The exhaust of a diesel vehicle comes apart below the fuel tank, as its rear pipe is fitted before the engine. This flange ends the rear pipe.

- Pipe: stainless, 60 mm outside, 2 mm wall, joined square and gas-tight to the flange's back.
- Mating flange: 8 mm thick, with a 56 mm bore and two 11 mm holes 96 mm apart, on a line through the pipe's centre.
- Screws: M10 x 20, with 2 mm of locking washers under their heads. They go in from the front flange's side; a mechanic lying below has one hand free and can't hold nuts behind.
- Hot exhaust gas at 0.2 bar, road salt, shaking.
- 150 a year.

With no hand for nuts, the threads belong in the flange itself. It is cut on the laser from 8 mm stainless 304, which can be welded to the stainless pipe and needs no paint in the heat. The two holes, 96 mm apart, are then drilled and tapped M10.

The screws reach 20 - 2 - 8 = 10 mm past the joint. They fill all 8 mm of thread and stand out by 2 mm.

The bore is 56 mm, the same as the pipe's, so the gas meets no step. The pipe's end butts against the back face and is welded round its outside. The outline is 124 x 80 mm with corners of 30 mm radius. That leaves 10 mm of plate beside the pipe for the weld, and 14 mm from each thread's centre to the end.

The model, in FreeCAD:

```python
"""Tapped flange."""

import FreeCAD as App
import Part
from FreeCAD import Vector

EXHAUST_D = 60
EXHAUST_BOLTS = [(0, -48), (0, 48)]
PIPE_FLANGE_T = 8
PIPE_WALL = 2
FLANGE_HOLES = [spot[::-1] for spot in EXHAUST_BOLTS]
bolt_hole = 10

part = Part.makeBox(124, 80, PIPE_FLANGE_T, Vector(-62, -40, 0))
corners = [e for e in part.Edges if abs(e.CenterOfMass.z - PIPE_FLANGE_T / 2) < 1e-6]
part = part.makeFillet(30, corners)

holes = [Part.makeCylinder(EXHAUST_D / 2 - PIPE_WALL, PIPE_FLANGE_T + 2, Vector(0, 0, -1))]
for x, y in FLANGE_HOLES:
    holes.append(Part.makeCylinder(bolt_hole / 2, PIPE_FLANGE_T + 2, Vector(x, y, -1)))

result = part.cut(holes)
Part.show(result)
```
